Design the sheet for the stator pack of a 5 kW servo motor. The pack is 120 mm long and is shrunk into an aluminium housing bored 165 H7, which reaches 90 °C. An eight-pole magnet rotor, 92 mm across, turns inside it with a 1 mm gap, at up to 3000 r/min (200 Hz).

There are twelve coils, one to a tooth. Each has 55 turns of 1.32 mm wire at about 50 % fill, over a 0.25 mm liner. They are wound in place by a needle 3 mm wide. A 1.5 mm wedge closes each slot afterwards.

Angles count from a tooth on the horizontal. An M6 set screw comes through the housing at 90°, its tip 81.5 mm from the axis, and must stop the pack from turning at 71.6 N m. Insulators at both ends locate by pegs of 3.8 mm, 76 mm from the axis at 0° and 180°. We need 1,440,000 sheets a year.

At 200 Hz the iron has to be thin, and 1.44 million sheets a year justify a progressive die, so I take 0.5 mm M400-50A. The outside is blanked to 165.25 ± 0.06 mm. That gives at least 0.15 mm of grip, against 0.13 mm that the warm housing outgrows the steel.

The teeth are parallel, 14 mm wide, so the coils lie flat against them. Each coil gets about 147 mm² beside its tooth, and 55 wires fill 75 mm² of that. The 4 mm slot mouth passes the needle. Behind the slot 8.1 mm of yoke is left, more than half a tooth, and it carries half a tooth's flux.

Six edge notches, 6.6 mm wide, and six 4 mm holes alternate on the tooth axes, where the yoke is deepest. Five notches take the welds that join the pack. The top one stays free for the set screw. The holes line up the sheets, and two of them take the insulators' pegs.

The model, in build123d:

```python
"""Stator lamination."""

import math
from build123d import *

SLOTS = 12
SHEET_T = 0.5
STATOR_D, STATOR_BORE, STATOR_GRIP = 165, 94, 0.25  # the grip outlasts the housing's growth at full load
TOOTH_W, SLOT_FROM, SLOT_TO, SLOT_R = 14, 49.5, 72, 1  # from: along the slot; to: along the tooth
NEEDLE_LANE = 4  # slot mouth, and the gap between two coils: the winding needle is 3 wide
STACK_PIN_D, STACK_PIN_R, WELD_NOTCH, WELDS = 4, 76, (6.6, 1), 6


def lean(height, angle):
    return height * math.tan(math.radians(angle))


HALF_PITCH = 180 / SLOTS


def slot_half_width(r, lining=0):
    return lean(r, HALF_PITCH) - (TOOTH_W / 2 + lining) / math.cos(math.radians(HALF_PITCH))


def slot_sketch(lining=0):
    """Each half of the floor is square to its tooth."""
    start, end = SLOT_FROM + lining, SLOT_TO - lining
    tip, root = (start, slot_half_width(start, lining)), Vector(end, -TOOTH_W / 2 - lining).rotate(Axis.Z, HALF_PITCH)
    with BuildSketch() as slot:
        Polygon((tip[0], -tip[1]), (root.X, -root.Y), (end / math.cos(math.radians(HALF_PITCH)), 0), (root.X, root.Y), tip, align=None)
        fillet(slot.vertices(), SLOT_R - lining)
    return slot.sketch


with BuildPart() as sheet:
    with BuildSketch():
        Circle((STATOR_D + STATOR_GRIP) / 2)
        Circle(STATOR_BORE / 2, mode=Mode.SUBTRACT)
        with PolarLocations(0, SLOTS, HALF_PITCH):
            add(slot_sketch(), mode=Mode.SUBTRACT)
            Rectangle(SLOT_TO, NEEDLE_LANE, align=(Align.MIN, Align.CENTER), mode=Mode.SUBTRACT)
        with PolarLocations(STATOR_D / 2, WELDS, 90):  # the set screw stands in the top one
            Rectangle(2 * WELD_NOTCH[1], WELD_NOTCH[0], mode=Mode.SUBTRACT)
        with PolarLocations(STACK_PIN_R, WELDS):
            Circle(STACK_PIN_D / 2, mode=Mode.SUBTRACT)
    extrude(amount=SHEET_T)

result = sheet.part
```
